Barrel for a short air cylinder, 1,500 a year. It joins the two end pieces, guides the piston's seals and holds the pressure.
- The end pieces have shoulders 55.5 mm apart. From each, a 14.25 mm plug reaches 6.2 mm inward. Next to the shoulder the plug has a groove 13.29 mm across, flat for 1.1 mm and sloping out to full size at 2.0 mm. An O-ring lies 2.8 to 4.9 mm from the shoulder.
- The piston is 14.15 mm across, with nitrile U-cups made for a 14.29 mm bore.
- Pressure up to 10 bar, which pulls the ends apart with 160 N. The joints need not be reopened.
- Magnetic switches, strapped on outside, must sense a magnet in the piston.
- The frame leaves a gap 28.6 mm wide.

Sensing a magnet through the wall rules out ordinary steel, so the tube is 304 stainless. It is cut to 55.5 mm from drawn 5/8 × 0.035 in tube and honed to 14.29 mm, which gives the U-cups a true, smooth bore.

The wall left is 0.79 mm. At 10 bar the hoop stress is 1 × 7.14/0.79 = 9 MPa, so strength doesn't decide it. It is also thin enough to roll.

After the end pieces are in, both ends are rolled 0.5 mm inward into the grooves. That lip bears on about 21 mm² of the 14.25 mm plug, so 160 N gives some 8 MPa. No screws or tie rods are needed, and the outside stays at 15.9 mm, clear for a switch band. The price is that the cylinder cannot be opened again.

The model, in FreeCAD:

```python
"""Cylinder tube. From z = 0 to its length; both ends are rolled into the grooves of head and cap after fitting."""

import FreeCAD as App
import Part
from FreeCAD import Vector

INCH = 25.4
BORE, CYLINDER_D = 9 / 16 * INCH, 5 / 8 * INCH
TUBE_FROM, TUBE_TO = 49.5, 105
TUBE_L = TUBE_TO - TUBE_FROM
RAMP_L, RAMP_H = 0.8, 0.3  # 20 degree lead-in wherever a seal passes
ROLL_DEPTH, ROLL_FLAT, ROLL_L = 0.5, 1.1, 2  # the groove that each tube end is rolled into


def half_section(*corners):
    """The sketch that a round piece is revolved from: corners as (diameter, z)."""
    points = [Vector(d / 2, 0, z) for d, z in corners]
    return Part.Face(Part.makePolygon(points + points[:1]))


rolled = True

sunk = 2 * ROLL_DEPTH if rolled else 0
end = [
    (BORE, ROLL_L), (BORE - sunk, ROLL_FLAT), (BORE - sunk, RAMP_L), (BORE - sunk + 2 * RAMP_H, 0),
    (CYLINDER_D - sunk, 0), (CYLINDER_D - sunk, ROLL_FLAT), (CYLINDER_D, ROLL_L)]
other_end = [(d, TUBE_L - z) for d, z in reversed(end)]
tube = half_section(*end, *other_end).revolve(Vector(0, 0, 0), Vector(0, 0, 1), 360)

result = tube
Part.show(result)
```
